The body of a small bench vise carries the fixed jaw, a hammering flat of at least 30 x 30 mm and a place to bend strip, and it swivels on a base whose face is 26 mm above the bench. With heights from the bench and distances forward from the swivel axis, it takes a Tr 14 x 3 screw at 75 mm, a sliding 12 x 24 mm upright bar with 4 mm corners at 46.5 mm, a 76 x 13 x 4 mm jaw plate with its face 52 mm forward and top at 127 mm (M5 screws 27.5 mm each side), and 15 to 30 mm pipe at 100 mm. From below come an M10 pivot screw, 17.5 mm long, seating at 16 mm inside a 22 mm recess, and, 35 mm to one side, an M8 lock bolt whose 24 mm washer sits at 34.5 mm; clamping is 4.2 kN, the screw pulls 5.4 kN, and 20,000 are made yearly.

One grey iron sand casting joins jaw, flange, flat and horn, so blows pass straight down to the base. It parts on its centre plane. One core opens the rear for the screw and bar.

The front wall gives the screw a tapped length of 24 mm, chamfered at both mouths. Tipping is 4.2 kN x 45.5 mm = 191 N m, so the bar's guide is made 50 mm long, which keeps the reaction at each end to 3.8 kN. It is broached with 0.15 mm of play.

Only 8.4 mm of iron lies between the swivel face and the guide. A 20 mm stub reaching down to 16 mm therefore gives the pivot's thread its length.

The 90 mm flange has open cast notches 10 mm wide, so the lock bolt needs no drilled hole. The washer's seat is milled.

The hammering flat, about 37 x 41 mm, has 12.5 mm of iron over the screw's room. Pipe teeth are milled across the jaw, 2 mm behind the plate's face.

The part in FreeCAD (millimetres):

```python
"""Body."""

import math

import FreeCAD as App
import Part
from FreeCAD import Vector

DRAFT = 1.5
SLOPE = math.tan(math.radians(DRAFT))
STOCK = 2  # left on faces that are machined
DECK_Z, FLANGE_Z, PAD_Z, BAR_Z, SCREW_Z, SHOULDER_Z, ANVIL_Z, TOP_Z = 26, 32.5, 34.5, 46.5, 75, 95, 97.5, 127
JAW_W, PLATE_H, PLATE_T = 76, 13, 4
PLATE_Z = TOP_Z - PLATE_H / 2
PLATE_HOLES = (-27.5, 27.5)
M5 = 5
M5_PITCH = 0.8
M5_TAP_DEPTH, M5_DRILL_DEPTH = 10, 13
PIPE_W, PIPE_FACE, PIPE_ROOT, PIPE_SWEEP = 21, 2, 28, 5
PIPE_UNDER, PIPE_LIP, PIPE_Z, PIPE_TOP = 91, 93, 100, 111
PIPE_GROOVES = [(7.5, 4.5), (3.5, 5.5), (-7.5, 4.5), (-3.5, 5.5), (0, 7.5)]  # 90 degree vees: height above the pipe's axis, depth
CROWN = [(115, 50, 1, 10, 31, 0.9, 0.63), (122, 52, 1, 9, 25.5, 0.95, 0.67), (131, 52, 1, 7, 15, 0.95, 0.8)]
FIXED_JAW = [
    (76, 13, 27, 38, 56, 1, 0.8),
    (84, 14.5, 25.5, 36, 54, 1, 0.85),
    (91, 16.5, 22.5, 33, 51, 1, 0.85),
    (97, 19.5, 18, 28, 46.5, 0.9, 0.78),
    (102, 25.5, 11.5, 22, 42, 0.8, 0.68),
    (106, 35, 5.5, 17, 38.5, 0.72, 0.63),
    (109.5, 44, 2, 13, 35.5, 0.78, 0.62),
    *CROWN,
]
FACE_X = -52
BODY_FRONT, BODY_REAR, BODY_W = -28, 28, 32
FLANGE_D, PAD_W, NOTCH_W = 90, 27, 10
PAD_FLAT_Y, PAD_FLAT_R = 21.5, 9  # the washer's seat is milled
ANVIL_FRONT, ANVIL_REAR, ANVIL_W, FLARE_Z = -2, 35, 41, 68
HORN_ROOT, HORN_TIP, HORN_Z, HORN_CROWN_R = 22, 64.5, 93, 150
HORN = [(HORN_ROOT, 19), (35, 18.5), (48, 16), (59, 9.5), (HORN_TIP, 0)]  # x, radius
NUT_L, GUIDE_L, ROOM_W = 24, 50, 20
GUIDE_PLAY = 0.15  # 0.1 over the paint on the bar
BAR_W = 12
BAR_H = 24
BAR_R = 4
SCREW_D = 14
PITCH = 3
NUT_BORE, NUT_MOUTH_D = SCREW_D - PITCH, 15  # tapped in the body
LOCK_R = 35
M10 = 10
STUB_D, STUB_Z = 20, 16  # a stub under the body gives the pivot's thread its length
PIVOT_RELIEF_D, PIVOT_RELIEF_L = 10.3, 2.3  # clears the thread's run-out

ORIGIN = Vector(0, 0, 0)
X, Y, Z = Vector(1, 0, 0), Vector(0, 1, 0), Vector(0, 0, 1)


def edges_of(shape):
    return [e for e in shape.Edges if not e.Degenerated]


def at(edge, share=0.5):
    """The point at a share of an edge's length."""
    return edge.valueAt(edge.getParameterByLength(share * edge.Length))


def parallel(shape, axis):
    """The edges of a solid that run along an axis."""
    return [e for e in edges_of(shape) if abs(e.tangentAt(e.FirstParameter).dot(axis)) > 0.99999]


def seams(joined, *parts):
    """The edges of a solid that none of the parts it was made from has."""
    old = Part.Compound([e for part in parts for e in edges_of(part)])
    return [e for e in edges_of(joined) if Part.Vertex(at(e, 0.4)).distToShape(old)[0] > 1e-3]


def polygon(*points):
    return Part.Face(Part.makePolygon([*points, points[0]]))


def prism(points, along):
    return polygon(*[Vector(*p) for p in points]).extrude(along)


def rod(radius, length, x, z):
    """A cylinder along +x."""
    return Part.makeCylinder(radius, length).rotated(ORIGIN, Y, 90).translated(Vector(x, 0, z))


def drafted(profile, width, blend=None):
    """A side profile of (x, z) points, drawn out to both sides of the parting plane; blend: (corner, radius).

    The points run anticlockwise, with x to the right and z up.
    """
    points = [Vector(x, 0, z) for x, z in profile]
    count = len(points)
    inward = []
    for i in range(count):
        run = (points[(i + 1) % count] - points[i]).normalize()
        inward.append(Vector(-run.z, 0, run.x))
    inset = width / 2 * SLOPE
    faces = []
    for end in (Vector(0, -width / 2, 0), Vector(0, width / 2, 0)):
        inner, outer, arcs = [], [], []  # corners on the parting plane and at the end
        for i, point in enumerate(points):
            before, after = inward[i - 1], inward[i]
            mitre = (before + after) * (1 / (1 + before.dot(after)))
            if before.cross(after).y > 0:
                # a hollow corner: its radius grows as the outline draws in
                radius = blend[1] if blend and profile[i] == blend[0] else 0
                centre = point - mitre * radius
                middle = (before + after).normalize()
                inner.append([centre + n * radius for n in (before, after)])
                outer.append([centre + end + n * (radius + inset) for n in (before, after)])
                arcs.append(
                    Part.Arc(outer[i][0], centre + end + middle * (radius + inset), outer[i][1]).toShape()
                )
                line = Part.LineSegment(inner[i][0], outer[i][0]).toShape()
                faces.append(line.revolve(centre, Y, math.degrees(before.getAngle(after))))
            else:
                inner.append([point])
                outer.append([point + end + mitre * inset])
                arcs.append(None)
        rim = []
        for i in range(count):
            following = (i + 1) % count
            faces.append(polygon(inner[i][-1], inner[following][0], outer[following][0], outer[i][-1]))
            if arcs[i]:
                rim.append(arcs[i])
            rim.append(Part.LineSegment(outer[i][-1], outer[following][0]).toShape())
        faces.append(Part.Face(Part.Wire(rim)))
    return Part.Solid(Part.Shell(faces))


def slab(x0, x1, z0, z1, width):
    return drafted([(x0, z0), (x1, z0), (x1, z1), (x0, z1)], width)


def tapped_hole(d, pitch, thread, depth):
    """A blind tapped hole along +z, with the drill's point."""
    core = round(d - pitch, 1) / 2
    return Part.makeCylinder(d / 2, thread).multiFuse(
        [
            Part.makeCylinder(core, depth - thread, Vector(0, 0, thread)),
            Part.makeCone(core, 0, 0.6 * core, Vector(0, 0, depth)),
        ]
    )


def quarter(start, corner, end, full):
    start, corner, end = Vector(*start), Vector(*corner), Vector(*end)
    pulls = (0, 0.85 * full**2, full)
    curve = Part.BezierCurve()
    curve.setPoles(
        [start + (corner - start) * k for k in pulls] + [end + (corner - end) * k for k in pulls[::-1]]
    )
    return curve.toBSpline()


def flared_jaw(rows):
    """A jaw as cast, with the plate's face at x = 0."""
    sections = []
    for z, half, near, widest, back, full_near, full_back in rows:
        outline = []
        for y in (half, -half):
            side = quarter((near, 0, z), (near + half * SLOPE, y, z), (widest, y, z), full_near)
            side.join(quarter((widest, y, z), (back - half * SLOPE, y, z), (back, 0, z), full_back))
            outline.append(side.toShape())  # one smooth curve from front to back
        sections.append(Part.Wire(outline))
    jaw = Part.makeLoft(sections, True, False, False, 8)
    return jaw.common(slab(-JAW_W, JAW_W, rows[0][0] + 0.5, TOP_Z + STOCK + 0.5, JAW_W))


def pipe_jaw(wall):
    """As cast. wall: how far behind the plate's face lies the wall that its underside sweeps down into."""
    face = [(PIPE_ROOT, PIPE_TOP), (PIPE_FACE, PIPE_TOP), (PIPE_FACE, PIPE_LIP)]
    root, foot = (wall, PIPE_UNDER), PIPE_UNDER - 2 * PIPE_SWEEP
    return drafted([*face, root, (wall + 1, foot), (PIPE_ROOT, foot)], PIPE_W, (root, PIPE_SWEEP))


def jaw_cuts():
    """What is machined off a jaw: its top, the plate's rebate, two tapped holes and the pipe teeth."""
    top = Part.makeBox(JAW_W, 2 * JAW_W, PLATE_H, Vector(-JAW_W / 2, -JAW_W, TOP_Z))
    cuts = [Part.makeBox(2 * PLATE_T, 2 * JAW_W, 2 * PLATE_H, Vector(-PLATE_T, -JAW_W, TOP_Z - PLATE_H))]
    hole = tapped_hole(M5, M5_PITCH, M5_TAP_DEPTH, M5_DRILL_DEPTH).rotated(ORIGIN, Y, 90)
    for y in PLATE_HOLES:
        cuts.append(hole.translated(Vector(PLATE_T, y, PLATE_Z)))
    for height, depth in PIPE_GROOVES:
        z = PIPE_Z + height
        cuts.append(
            prism([(0, -JAW_W, z - depth), (depth, -JAW_W, z), (0, -JAW_W, z + depth)], Vector(0, 2 * JAW_W, 0))
        )
    return top.multiFuse(cuts)


def horn_casting():
    points = [Vector(x, 0, HORN_Z + r) for x, r in HORN]
    root = Vector(HORN_ROOT, 0, HORN_Z)
    curve = Part.BSplineCurve()
    curve.interpolate(Points=points, InitialTangent=Vector(1, 0, 0), FinalTangent=Vector(0, 0, -1))
    profile = Part.Wire([curve.toShape(), *Part.makePolygon([points[-1], root, points[0]]).Edges])
    blank = Part.Face(profile).revolve(root, X, 360)
    crown = rod(HORN_CROWN_R, 3 * HORN_TIP, -1.5 * HORN_TIP, SHOULDER_Z + 0.5 - HORN_CROWN_R)
    horn = blank.common(crown)
    return horn.makeFillet(1.5, [e for e in seams(horn, blank, crown) if at(e).x > HORN_ROOT + 1])


def flange_casting():
    plate = slab(-FLANGE_D, FLANGE_D, DECK_Z - STOCK - 1, FLANGE_Z + 0.5, FLANGE_D + 2)
    pad = slab(-PAD_W / 2, PAD_W / 2, DECK_Z, PAD_Z + STOCK + 0.8, FLANGE_D + 2)
    blank = plate.fuse(pad).removeSplitter()
    blank = blank.makeFillet(2, [e for e in seams(blank, plate, pad) if abs(at(e).y) < FLANGE_D / 2])
    # the disc's seam lies where a notch is cut, clear of the rounded rim
    disc = Part.makeCylinder(FLANGE_D / 2, TOP_Z).rotated(ORIGIN, Z, 90)
    flange = blank.common(disc)
    rim = [
        e
        for e in seams(flange, blank, disc)
        if FLANGE_Z - 2 < at(e).z < FLANGE_Z + 1 and abs(at(e).x) > PAD_W / 2 + 1
    ]
    flange = flange.makeFillet(1, rim)
    # a notch on each side; the lock bolt stands in the near one
    left, right = Vector(-NOTCH_W / 2, LOCK_R, 0), Vector(NOTCH_W / 2, LOCK_R, 0)
    sides = Part.makePolygon(
        [right, Vector(NOTCH_W / 2 + 0.5, LOCK_R + 12, 0), Vector(-NOTCH_W / 2 - 0.5, LOCK_R + 12, 0), left]
    )
    end = Part.Arc(left, Vector(0, LOCK_R - NOTCH_W / 2, 0), right).toShape()
    notch = Part.Face(Part.Wire([*sides.Edges, end])).extrude(Vector(0, 0, TOP_Z))
    return flange.cut(notch).cut(notch.mirror(ORIGIN, Y))


def body_casting():
    front, rear, side, top = BODY_FRONT, BODY_REAR, BODY_W / 2, ANVIL_Z + STOCK
    knee = (rear, FLARE_Z + 4)
    outline = [(front, DECK_Z), (rear, DECK_Z), knee, (ANVIL_REAR, SHOULDER_Z - 10), (ANVIL_REAR, top), (ANVIL_FRONT, top), (ANVIL_FRONT, SHOULDER_Z), (front, SHOULDER_Z)]
    # the sides flare out under the anvil only
    run, rise = ANVIL_W / 2 - side, SHOULDER_Z - FLARE_Z
    radius = (run**2 + rise**2) / (2 * run)
    half = math.asin(rise / radius) / 2
    low, high = Vector(-HORN_TIP, side, FLARE_Z), Vector(-HORN_TIP, ANVIL_W / 2, SHOULDER_Z)
    middle = low + Vector(0, radius * (1 - math.cos(half)), radius * math.sin(half))
    straight = Part.makePolygon(
        [
            high,
            Vector(-HORN_TIP, ANVIL_W, SHOULDER_Z),
            Vector(-HORN_TIP, ANVIL_W, 0),
            Vector(-HORN_TIP, side, 0),
            low,
        ]
    )
    flare = Part.Wire([Part.Arc(low, middle, high).toShape(), *straight.Edges])
    cheek = Part.Face(flare).extrude(Vector(2 * HORN_TIP, 0, 0))
    cheek = cheek.fuse(
        prism(
            [
                (FACE_X, side, 0),
                (ANVIL_FRONT - 2, side, 0),
                (ANVIL_FRONT + 1, ANVIL_W / 2 + 1, 0),
                (FACE_X, ANVIL_W, 0),
            ],
            Vector(0, 0, TOP_Z),
        )
    ).removeSplitter()
    body = drafted(outline, ANVIL_W, (knee, 20)).cut(cheek).cut(cheek.mirror(ORIGIN, Y))
    body = body.makeFillet(2.5, [e for e in parallel(body, Z) if abs(at(e).y) > 1 and at(e).x < front + 1])
    body = body.makeFillet(
        2,
        [
            e
            for e in edges_of(body)
            if abs(at(e).y) > side - 1 and at(e).x > rear - 1 and FLANGE_Z < at(e).z < SHOULDER_Z - 10
        ],
    )
    flange = flange_casting()
    joined = body.fuse(flange)
    body = joined.makeFillet(2, [e for e in seams(joined, body, flange) if at(e).z > FLANGE_Z - 1])
    body = body.fuse(horn_casting())
    jaw = flared_jaw(FIXED_JAW).translated(Vector(FACE_X, 0, 0))
    joined = body.fuse(jaw)
    body = joined.makeFillet(4, [e for e in seams(joined, body, jaw) if at(e).z < SHOULDER_Z - 1])
    return body.fuse(pipe_jaw(front - FACE_X - 0.5).translated(Vector(FACE_X, 0, 0)))


def body_core():
    # the room behind the nut, open at the rear
    front = BODY_FRONT
    x = front + GUIDE_L
    room = prism(
        [
            (x, 0, FLANGE_Z - 0.5),
            (x, ROOM_W / 2, FLANGE_Z),
            (x, ROOM_W / 2, SCREW_Z),
            (x, -ROOM_W / 2, SCREW_Z),
            (x, -ROOM_W / 2, FLANGE_Z),
        ],
        Vector(HORN_TIP - x, 0, 0),
    )
    room = room.makeFillet(4, [e for e in parallel(room, X) if FLANGE_Z - 0.1 < at(e).z < SCREW_Z - 1])
    bore = rod(ROOM_W / 2, HORN_TIP - front - NUT_L, front + NUT_L, SCREW_Z)
    bore = bore.makeFillet(2, [e for e in bore.Edges if at(e).x < front + NUT_L + 1])
    # chamfers the nut's rear mouth
    mouth = Part.makeCone(NUT_MOUTH_D / 2 - 3, NUT_MOUTH_D / 2, 3, Vector(front + NUT_L - 3, 0, SCREW_Z), X)
    return room.multiFuse([bore, mouth])


front = BODY_FRONT
body = body_casting().cut(body_core())
body = body.cut(Part.makeBox(2 * FLANGE_D, 2 * FLANGE_D, DECK_Z, Vector(-FLANGE_D, -FLANGE_D, 0)))
body = body.fuse(Part.makeCylinder(STUB_D / 2, DECK_Z - STUB_Z, Vector(0, 0, STUB_Z)))
body = body.cut(
    Part.makeBox(
        ANVIL_REAR - ANVIL_FRONT + 1, 2 * ANVIL_W, 2 * STOCK, Vector(ANVIL_FRONT - 0.5, -ANVIL_W, ANVIL_Z)
    )
)
seat = Part.makeBox(
    PAD_W + 1, FLANGE_D / 2, 2 * STOCK, Vector(-(PAD_W + 1) / 2, -PAD_FLAT_Y - FLANGE_D / 2, PAD_Z)
)
body = body.cut(seat.makeFillet(PAD_FLAT_R, parallel(seat, Z)))
body = body.cut(jaw_cuts().translated(Vector(FACE_X, 0, 0)))

# tapped for the lead screw
body = body.cut(rod(SCREW_D / 2, GUIDE_L + 2, front - 1, SCREW_Z))
guide_w, guide_h = BAR_W + GUIDE_PLAY, BAR_H + GUIDE_PLAY
guide = Part.makeBox(GUIDE_L + 2, guide_w, guide_h, Vector(front - 1, -guide_w / 2, BAR_Z - guide_h / 2))
body = body.cut(guide.makeFillet(BAR_R, parallel(guide, X)))
body = body.cut(
    Part.makeCone(
        NUT_MOUTH_D / 2 + 1,
        NUT_BORE / 2 - 1,
        (NUT_MOUTH_D - NUT_BORE) / 2 + 2,
        Vector(front - 1, 0, SCREW_Z),
        X,
    )
)
body = body.cut(Part.makeCylinder(M10 / 2, BAR_Z))  # tapped for the pivot screw, through the stub
body = body.cut(Part.makeCylinder(PIVOT_RELIEF_D / 2, STUB_Z + PIVOT_RELIEF_L))

result = body.removeSplitter()
Part.show(result)
```
